This shaft carries 170 N m from a keyed gear to the steering stage of a tracked machine's gearbox, in splash oil at up to 1,480 r/min. From its middle, 6305 bearings (25 mm bore, 17 wide) start at 110 mm each way. The keyed gear has a 32 mm bore from -40 to -105, its teeth centred at -48 on a pitch radius of 67.5 mm, and a key 10 × 8 × 63. At the middle the shaft must drive a 61-tooth gear, module 3 and 26 mm wide, with its axis 117 mm away. Two hundred are made each year.

An axis distance of 117 mm leaves 17 teeth for this shaft, with a root of 43.5 mm. A loose pinion on a 32 mm keyed seat would have under 3 mm of steel over its keyway, so I cut the teeth in the shaft itself. They are 30 mm wide, 2 mm past the mate on each side.

A 40 mm collar between pinion and keyed seat gives the gear a shoulder at -40, and a circlip groove at -105 holds its other end. The key passes 170 / 0.016 = 10.6 kN over 53 × 3 mm, or 67 MPa.

The pinion's 7.1 kN bends the shaft most. Beside the teeth and at the key seat, both on 32 mm diameter, the stress is at most about 150 MPa even if both gears' forces add, and a 2 mm fillet eases the step beside the teeth.

The steel is 16MnCr5, turned, hobbed and case-hardened, with the seats ground last.

The part in CadQuery (millimetres):

```python
"""Pinion shaft."""

import math
import cadquery as cq

NEAR, FAR = 1, -1


def polar(radius, angle):
    return radius * math.cos(math.radians(angle)), radius * math.sin(math.radians(angle))


BEARING_6205 = (25, 52, 15)
BEARING_6305 = (25, 62, 17)
K5 = 0.01
TIGHT_JOURNAL = BEARING_6205[0] + K5
CIRCLIPS = {16: (15.2, 1), 25: (23.9, 1.2), 32: (30.3, 1.5), 36: (34, 1.75), 40: (37.5, 1.75), 50: (47, 2), 52: (49, 2)}  # DIN 471 groove, thickness
KEY_W = 10
KEY_H = 8
KEY_SUNK = 5
KEY_SEAT_W = KEY_W - 0.03  # P9 in the shaft
MODULE = 3
BACKLASH = 0.2
PINION_TEETH = 17
CASE_INSIDE = 110
PINION_END = CASE_INSIDE + BEARING_6305[2]
FORWARD_Z = -40
KEYED_D = 32
KEYED_SHOULDER = 40
FORWARD_HUB_L = 65
FORWARD_KEY_L = 63
PINION_W = 30


def tip_d(teeth, module=MODULE, shift=0):
    return module * (teeth + 2 + 2 * shift)


def clip_groove(size, z, way, d=None):
    """Corners of the DIN 471 groove, in rising z, for a ring that bears at z and lies on that side of it."""
    floor, t = CIRCLIPS[size]
    low, high = sorted((z, z + way * (t + 0.1)))
    return [(d or size, low), (floor, low), (floor, high), (d or size, high)]


def journal(way, end):
    return [(TIGHT_JOURNAL, way * CASE_INSIDE), (TIGHT_JOURNAL, way * end, 1), (0, way * end)][::way]


FORWARD_CLIP_Z, KEYED_SEAT = FORWARD_Z - FORWARD_HUB_L, KEYED_D - 0.03
PINION_SHAFT = [
    *journal(FAR, PINION_END),
    (KEYED_SEAT, -CASE_INSIDE, 0.5),
    *clip_groove(KEYED_D, FORWARD_CLIP_Z, -1, KEYED_SEAT),
    (KEYED_SEAT, FORWARD_Z),
    (KEYED_SHOULDER, FORWARD_Z, 0.5),
    (KEYED_SHOULDER, -PINION_W / 2),
    (tip_d(PINION_TEETH), -PINION_W / 2, 1),
    (tip_d(PINION_TEETH), PINION_W / 2, 1),
    (KEYED_D, PINION_W / 2, -2),
    (KEYED_D, CASE_INSIDE, 0.5),
    *journal(NEAR, PINION_END),
]


def half_section(profile):
    points = [(d / 2, z) for d, z, *_ in profile]
    section = cq.Sketch().polygon(points + points[:1])
    for d, z, *edge in profile:
        if edge:
            corner = section.reset().vertices(cq.selectors.NearestToPointSelector((d / 2, z, 0)))
            section = corner.chamfer(edge[0]) if edge[0] > 0 else corner.fillet(-edge[0])
    return section.reset()


def half_tooth(module, teeth, radius, shift, backlash):
    """Half the angle that an involute tooth of 20 degrees takes at that radius."""
    pressure = math.radians(20)
    roll = math.acos(min(1, module * teeth / 2 * math.cos(pressure) / radius))
    thickness = module * (math.pi / 2 + 2 * shift * math.tan(pressure)) - backlash
    return math.degrees(thickness / (module * teeth) + math.tan(pressure) - pressure - math.tan(roll) + roll)


def tooth_gaps(module, teeth, z, width, shift=0, backlash=BACKLASH):
    """What the hob takes out of a blank."""
    root, top = module * (teeth / 2 - 1.25 + shift), module * (teeth / 2 + 1.05 + shift)
    foot = max(root, module * teeth / 2 * math.cos(math.radians(20)))
    middle = 0.58 * foot + 0.42 * top
    at_foot, at_middle, at_top = (half_tooth(module, teeth, r, shift, backlash) for r in (foot, middle, top))
    gaps = cq.Workplane("XY", origin=(0, 0, z)).circle(top + 1).moveTo(*polar(root, -at_foot))
    for a in (360 * k / teeth for k in range(teeth)):
        if foot > root:
            gaps = gaps.lineTo(*polar(foot, a - at_foot))
        gaps = (
            gaps.threePointArc(polar(middle, a - at_middle), polar(top, a - at_top))
            .lineTo(*polar(top, a + at_top))
            .threePointArc(polar(middle, a + at_middle), polar(foot, a + at_foot))
        )
        if foot > root:
            gaps = gaps.lineTo(*polar(root, a + at_foot))
        gaps = gaps.threePointArc(polar(root, a + 180 / teeth), polar(root, a + 360 / teeth - at_foot))
    return gaps.close().extrude(width)


def key_seat(width):
    return (
        cq.Workplane("YZ", origin=(KEYED_D / 2 - KEY_SUNK, 0, (FORWARD_Z + FORWARD_CLIP_Z) / 2))
        .slot2D(FORWARD_KEY_L, width, 90)
        .extrude(KEY_H)
    )


result = (
    cq.Workplane("XZ")
    .placeSketch(half_section(PINION_SHAFT))
    .revolve(360, (0, 0, 0), (0, 1, 0))
    .cut(tooth_gaps(MODULE, PINION_TEETH, -PINION_W / 2, PINION_W))
    .cut(key_seat(KEY_SEAT_W))
)
```
